For the little finger's cuff we need an end that stops it from being drawn up the finger.

The cuff is a cone of 2 mm napped neoprene. Its front rim is nearly square to the finger, 12.5 mm across inside and 16.5 outside, and lies 0.3 mm beyond the end of the finger. The fingertip behind it is round. The pull toward the knuckle reaches 5.4 N in a tight fist. The piece must give a little under the finger. Fifty a year are needed.

The cuff already reaches past the fingertip, so its end can be closed with a flat piece. A round patch needs no forming.

It is cut from napped neoprene of 2 mm, as the cuff is, and stretches with it. At 16.5 mm across it covers the whole rim, so the seam can go through the full thickness of the cuff.

As fitted, the patch stands 0.3 mm clear of the finger. When the cord pulls, the fingertip comes to bear on its middle and the neoprene dishes round it. The pressure is higher there than in a shaped cap, which is the price of the flat patch.

CAD program (CadQuery, mm):

```python
"""Little tip. The patch that closes the little finger's cuff."""

import cadquery as cq

CUFFS = {"index": (5.5, 14.6, -4), "middle": (12, 15.5, -11), "ring": (9, 18, -9), "little": (8, 18.3, -4)}
CLOTH_T = 2
FINGERS = {
    "index": ((-89, 32, 4.5), (-8, -2), (42, 26, 22), (10.5, 9.5, 9.3, 7.4)),
    "middle": ((-94, 10, 8), (-3, 7), (49, 30, 25), (10.5, 9.7, 9.3, 7.7)),
    "ring": ((-89, -10.5, 7), (3, 9), (46, 29, 25), (9.8, 8.8, 8.5, 6.8)),
    "little": ((-81, -28.5, 4), (6, 9), (36, 22, 18), (9, 8.4, 8.2, 6.8)),
}


def cuff_radius(finger, x):
    """Inside of a cuff as it is cut, x past the end joint: a cone that lies on the finger from rim to rim."""
    _, _, lengths, radii = FINGERS[finger]
    before, tip = CUFFS[finger][0], lengths[2] - radii[3]
    rear = radii[2] + (radii[1] - radii[2]) * before / lengths[1]
    return rear + (radii[3] - rear) * (x + before) / (tip + before)


result = (
    cq.Workplane("YZ")
    .circle(cuff_radius("little", CUFFS["little"][1]) + CLOTH_T)
    .extrude(CLOTH_T)
)
```
